A stainless wheel hub is open at its outer end, and water must not creep along its bore to the bearings. This part closes that end and holds the hub on its shaft.

From the axis: the hub's end face is flat out to 14.4 mm, its bore is 15 mm in diameter, and the corners of its keyway reach out to 10.1 mm. The shaft ends 1 mm below that face and has an M6 thread in its centre. An M6 screw with a sealing washer 10 mm across goes in from outside. Five screw heads stand round the hub and leave a circle 34 mm in diameter free.

The part must press on the hub, not on the shaft. It turns at up to 60 rpm in gritty, brackish water at 0.1 MPa. We need four a year.

Closing the bore takes a seal that runs outside the keyway, or water would pass along the key. That settles the layout: a plain disc with a face groove.

The groove is for a 22 × 2 O-ring. It runs from 10.6 to 13.4 mm off the axis, clear of the keyway's corners at 10.1 and inside the flat face's edge. It is 1.5 deep, so the ring is squeezed by 25 percent when the faces meet metal to metal.

The disc is 29 across, inside the free circle, and 5 thick. It spans the shaft's end with its 1 mm gap, so the screw's whole pull goes into the hub. The 6.6 mm hole is covered by the sealing washer.

Stainless 316 matches the hub, so no galvanic pair forms at the seal. It is turned from bar, and the groove is milled.

The part in FreeCAD (millimetres):

```python
"""Wheel cap."""

import FreeCAD as App
import Part
from FreeCAD import Vector

CLEAR = {3: 3.4, 4: 4.5, 5: 5.5, 6: 6.6, 8: 9}  # ISO 273 clearance holes
SMALL_CORD, SMALL_GROOVE = 2, (2.8, 1.5)  # width and depth of the face groove for it
CAP_D = 29
CAP_T = 5
CAP_RING = 22


def ring_groove(bore):
    """Face groove for a small O-ring of that bore."""
    outer = Part.makeCylinder((bore + SMALL_CORD + SMALL_GROOVE[0]) / 2, SMALL_GROOVE[1])
    inner = Part.makeCylinder((bore + SMALL_CORD - SMALL_GROOVE[0]) / 2, SMALL_GROOVE[1])
    return outer.cut(inner)


cap = Part.makeCylinder(CAP_D / 2, CAP_T)
top_edge = [e for e in cap.Edges if abs(e.CenterOfMass.z - CAP_T) < 0.01]
cap = cap.makeChamfer(1, top_edge)
cap = cap.cut(Part.makeCylinder(CLEAR[6] / 2, CAP_T + 2, Vector(0, 0, -1)))
cap = cap.cut(ring_groove(CAP_RING))

result = cap
Part.show(result)
```
